Two batteries stand side by side on a tray in a robot's base. Please design the piece that keeps them down, yet lets each slide out level to the rear while it stays in place itself.

Measure from the tray's floor, midway between the batteries. Each is 98 wide, 151 long, 95 high and weighs 3.9 kg; their middles lie at x ±50.75. A pull strap 1.5 thick lies on each. Four standoffs with M5 threads end 100 above the floor, at x ±105, y ±16. A foam pad, 70 x 16 x 5, goes between your piece and each strap, and must stay squeezed. The terminals' covers begin at y 62.5, and must be reachable from above. A fuse holder with M3 screws 52 apart goes on top.

If the robot is turned over for repair, both batteries hang on this piece. Dry, indoors. 30 a year.

A flat strip across the four standoffs does it. At 100 mm it leaves 5 mm over each battery, where a 1.5 mm strap and a pad squeezed to 3.5 mm fit exactly.

Turned over, each battery loads it with 38 N, 54 mm in from the standoffs: 2.1 N m. A strip 50 mm wide and 3.04 mm thick then sees about 29 MPa at the fuse's holes, so strength is no issue. Stiffness is. In steel it sags 0.4 mm; in aluminium it would sag three times that and use up most of the pad's 1.5 mm squeeze. I choose DC01.

The 50 mm width leaves 6 mm of metal outside the screw holes and ends at y 25, far from the terminals. The strip is 226 mm long with 6 mm corners. The fuse's two M3 threads are tapped straight into the sheet. It is laser cut, with no bend, and zinc plated.

The model, in FreeCAD:

```python
"""Battery bar. Its underside lies on z = 0, which is 100 above the tray's floor."""

import FreeCAD as App
import Part
from FreeCAD import Vector

SHEET = 3.04
CLEAR = {2: 2.2, 2.5: 2.9, 3: 3.4, 4: 4.5, 5: 5.5, 6: 6.6}  # clearance holes
TRAY_BOLTS = (210, 32)
BAR_W = 50
FUSE_HOLES = 52

length = TRAY_BOLTS[0] + 16
bar = Part.makeBox(length, BAR_W, SHEET, Vector(-length / 2, -BAR_W / 2, 0))
bar = bar.makeFillet(6, [e for e in bar.Edges if e.BoundBox.ZLength > SHEET / 2])

holes = []
for x in (-TRAY_BOLTS[0] / 2, TRAY_BOLTS[0] / 2):
    for y in (-TRAY_BOLTS[1] / 2, TRAY_BOLTS[1] / 2):
        holes.append(Part.makeCylinder(CLEAR[5] / 2, SHEET + 2, Vector(x, y, -1)))
for x in (-FUSE_HOLES / 2, FUSE_HOLES / 2):
    holes.append(Part.makeCylinder(3 / 2, SHEET + 2, Vector(x, 0, -1)))  # M3
bar = bar.cut(holes)

result = bar
Part.show(result)
```
